On the back of each wheel leg of a field robot, a 6 mm motor cable runs upwards in an open recess. It needs a lid against mud and stones that we can take off to change the cable.

Heights are from the wheel's axis. The leg's back is flat and 44 mm wide, and ends at 131.5. The recess is a 14 mm channel from the motor up to 121.5, widened to 28 mm between 36 and 98. Four screw heads lie sunk in the back at 108.5 and 120.5, 15 mm either side of the middle. M3 threads, 8 deep, are at 34 and 92, 18 mm either side. The drive motor, 40 mm across, sticks out of the back on the wheel's axis. Round it stand the heads of four M4 cap screws, 7 mm across, 18.4 above and below the axis and 18.4 either side of the middle.

There are four legs, and one robot a year.

The back is flat, so the lid can be a flat plate, with no bend or seal groove. It is laser-cut from 1.52 mm 5052 sheet. Over a recess only 28 mm wide that resists stones, and an M3x8 screw still gets about 6.5 mm of thread.

It is as wide as the leg, 44 mm, which gives it 8 mm to rest on along each side of the recess. It starts 24 mm above the axis, 4 mm clear of the motor and 2.1 mm clear of the M4 heads beside it, and ends at 126.5, so it overlaps the channel's end by 5 mm. The sunk screw heads lie under it too and stay clean.

Four 3.4 mm holes match the threads, and the corners have a 3 mm radius. Tumbling takes off the burrs that could cut a cable, and anodising all over keeps wet soil from attacking it.

CAD program (build123d, mm):

```python
"""Leg cover."""

from build123d import *

COVER = 1.52
CLEAR = {3: 3.4, 4: 4.5, 5: 5.5, 6: 6.6, 8: 9}
SIDES = (1, -1)
WHEEL_D = 160
AXLE_Z = WHEEL_D / 2
MUD_OVER = 22.5
ARM_H = 24
SPINDLE_Z = WHEEL_D + MUD_OVER + ARM_H
LEG_H = SPINDLE_Z - AXLE_Z
LEG_W = 44
COVER_FROM = 24
COVER_BOLTS = [(a * 18, y) for a in SIDES for y in (34, 92)]


def holes(points, d):
    with Locations(*points):
        Circle(d / 2, mode=Mode.SUBTRACT)


with BuildPart() as cover:
    with BuildSketch():
        with Locations((0, (COVER_FROM + LEG_H) / 2)):
            RectangleRounded(LEG_W, LEG_H - COVER_FROM, 3)
        holes(COVER_BOLTS, CLEAR[3])
    extrude(amount=COVER)

result = cover.part
```
